- Moving conductor of a double-break switch: links two contacts 10.8 mm apart.
- At each contact point it carries a double-faced silver rivet, shank 1.5, heads 3 across and 0.6 high on both sides.
- It moves 0.5 mm between two pairs of fixed contacts, whose faces are 2.2 mm apart.
- Its middle is moulded into a plastic stem, 2.4 mm wide and 4.6 high, which must hold it in every direction.
- Room: a chamber 15 mm wide and 9.6 high; at the stem a keel under the lid leaves 4.8.
- Current 5 A; contact force about 1 N per rivet; 750,000 operations.
- 200,000 a year.

The contacts fix the thickness: 2.2 mm between fixed faces, less 0.5 of travel and two heads of 0.6, leaves 0.5 mm. The bridge is a flat blank of that thickness, pierced and blanked from brass strip, then tumbled. Brass conducts well enough and takes riveting.

- It is 14.2 mm long, which leaves 0.4 mm to each wall of the chamber.
- It is 4 mm high. The 1.6 mm rivet holes keep 1.2 mm of metal above and below.
- At the middle it narrows to 2 mm over a length of 2 mm. The plastic fills these notches and keys it in place, so it cannot slide sideways or drop.

The waist is the smallest section, 2 x 0.5 = 1 mm², and carries 5 A over only 2 mm. The whole path between the rivets is about 0.4 mΩ, or 10 mW at 5 A.

CAD program (build123d, mm):

```python
"""Bridge."""

from build123d import *

CONTACT_X = 5.4
CONTACT_HOLE = 1.6
BRIDGE_L, BRIDGE_W, BRIDGE_T, WAIST = 14.2, 4, 0.5, 2

with BuildPart() as bridge:
    with BuildSketch(Plane.XZ) as outline:
        Rectangle(BRIDGE_L, BRIDGE_W)
        with GridLocations(0, 2 * WAIST, 1, 2):  # the waist keys it into the carrier
            Rectangle(WAIST, WAIST, mode=Mode.SUBTRACT)
        fillet(outline.vertices(), 0.4)
        with GridLocations(2 * CONTACT_X, 0, 2, 1):
            Circle(CONTACT_HOLE / 2, mode=Mode.SUBTRACT)
    extrude(amount=BRIDGE_T / 2, both=True)

result = bridge.part
```
